A folding propeller's two blades are held between a hub below and this part above, so that their bolts are supported at both ends.

From the rotor's axis, the blade bolts stand at 37 mm on either side. They have 6 mm shoulders, 20 mm long, with their heads resting on you. The hub has a raised middle, 12 mm wide and 38 long, on which you lie; it is tapped M3 at 14 mm on either side, along the same line. The hub's bar lies 13.2 mm below your underside, and each shoulder must reach at least 2.5 mm into it. Plastic washers of 18 mm lie between you and the blades.

At 4,300 rpm a blade pulls outward with about 2.6 kN, and half of that comes to you at each bolt. Balance matters. The order is for 1,800 a year.

The two pulls of 1.3 kN oppose each other, so this is a flat tie. I cut it by laser from 6061-T6, then drill and ream the holes in a jig, because the blades' position and the balance hang on them.

Thickness is 4 mm. The bolt's shoulder then enters the hub by 20 - 4 - 13.2 = 2.8 mm. Thicker than 4.3 mm would break the limit. Pressure in the bolt hole is 1,300 / (6 x 4) = 54 MPa, which this alloy bears easily.

The bar is 14 mm wide, with round ends of 20 mm that cover the washers, and a 20 mm middle. Radii of 8 mm join them. Its weakest section is beside a 5 mm slot, where 9 x 4 mm is left: 1,300 / 36 = 36 MPa.

Bolt holes are 6.1 mm and screw holes 3.4 mm. The outline is the same on both sides of the axis, so the plate balances.

The model, in CadQuery:

```python
"""Propeller plate."""

import cadquery as cq

CLEAR = {2.5: 2.9, 3: 3.4, 4: 4.5, 5: 5.5}  # clearance holes by thread
BLADE_PIVOT = 37
BAR_W = 14
BAR_END_D = 20
BLOCK_SCREW = 14
TOP_T = 4
TOP_MIDDLE_D = 20
BOLT_HOLE = 6.1


def prop_bar(thickness, middle=0):
    """A bar with a round end at each pivot, and a round middle if it has one."""
    bar = cq.Workplane("XY").rect(BAR_W, 2 * BLADE_PIVOT).extrude(thickness)
    bar = bar.union(
        cq.Workplane("XY")
        .pushPoints([(0, -BLADE_PIVOT), (0, BLADE_PIVOT)])
        .circle(BAR_END_D / 2)
        .extrude(thickness)
    )
    if middle:
        bar = bar.union(cq.Workplane("XY").circle(middle / 2).extrude(thickness))
    return (
        bar.edges("|Z")
        .filter(lambda e: abs(abs(e.Center().x) - BAR_W / 2) < 0.01)
        .fillet(8)
    )


plate = (
    prop_bar(TOP_T, TOP_MIDDLE_D)
    .faces(">Z")
    .workplane(origin=(0, 0, 0))
    .slot2D(15, 6, 90)
    .cutThruAll()
    .pushPoints([(0, -BLADE_PIVOT), (0, BLADE_PIVOT)])
    .hole(BOLT_HOLE)
    .pushPoints([(0, -BLOCK_SCREW), (0, BLOCK_SCREW)])
    .hole(CLEAR[3])
    .rarray(1, BLOCK_SCREW + BLADE_PIVOT - 2, 1, 2)
    .slot2D(8, 5, 90)
    .cutThruAll()
)

result = plate
```
